- Turns with a key and draws back the latch of a cabinet handle; the key must find its middle position again by itself.
- Datum: the key's axis, with depths behind the door's front face.
- Driven by a 6 mm square with 0.8 mm corners, from 3.55 to 7.35 deep, with an M4 screw in its end (head 8 mm).
- The latch's plate ends 3.5 deep. Two undersides on it lie level with the axis, 5.8 to 7.6 mm to each side, and reach 5.5 deep. Between them it arches over the axis at a radius of 5.8 mm.
- Turning 30 degrees either way must raise the latch by at least 3 mm against 9 N.
- The latch also leans back on this part, with about 160 N near its lower edge when somebody pulls the shut handle.
- Free radius round the axis: 10 mm. 50,000 a year.

The latch must rise whichever way the key turns, so the outline is symmetrical: a half disc of 8 mm radius below the axis. Its two corners lie under the latch's two faces. At 30 degrees one corner has lifted the latch 7.16 x sin 30 + 0.1 = 3.7 mm. Let go, the latch presses on that corner until both touch, which brings the key back to the middle.

Corners are rounded to 0.8 mm to slide. A hub of 5.6 mm radius completes the metal round the square and clears the arch by 0.2 mm.

The thickness is 4 mm, slightly more than the square's length, so the screw clamps it. The 160 N load bends it with about 20 MPa beside the screw's head.

One flat outline with a square hole is a simple part to press and sinter. Hardened steel resists wear at the corners; zinc flake protects it.

The part in CadQuery (millimetres):

```python
"""Cam. The origin lies on the key's axis in the rear face, 7.55 mm behind the door's front face; Y points up, Z to the front."""

import cadquery as cq

INSERT_SQUARE = 6
CAM_R = 8
CAM_HUB_R = 5.6
CAM_CORNER = 0.8
CAM_T = 4


def socket(square, corner):
    """The hole for a shaft's square."""
    return (
        cq.Workplane("XY")
        .rect(square + 0.1, square + 0.1)
        .extrude(CAM_T)
        .edges("|Z")
        .fillet(corner)
    )


def cam_body():
    """A half disc that backs the latch, with a hub; its corners lift the latch's two undersides, whose pressure turns the key back."""
    half_disc = (
        cq.Workplane("XY")
        .moveTo(-CAM_R, 0)
        .threePointArc((0, -CAM_R), (CAM_R, 0))
        .close()
        .extrude(CAM_T)
        .edges("|Z")
        .fillet(CAM_CORNER)
    )
    hub = cq.Workplane("XY").circle(CAM_HUB_R).extrude(CAM_T)
    return half_disc.union(hub)


cam = cam_body().cut(socket(INSERT_SQUARE, 0.8))

result = cam
```
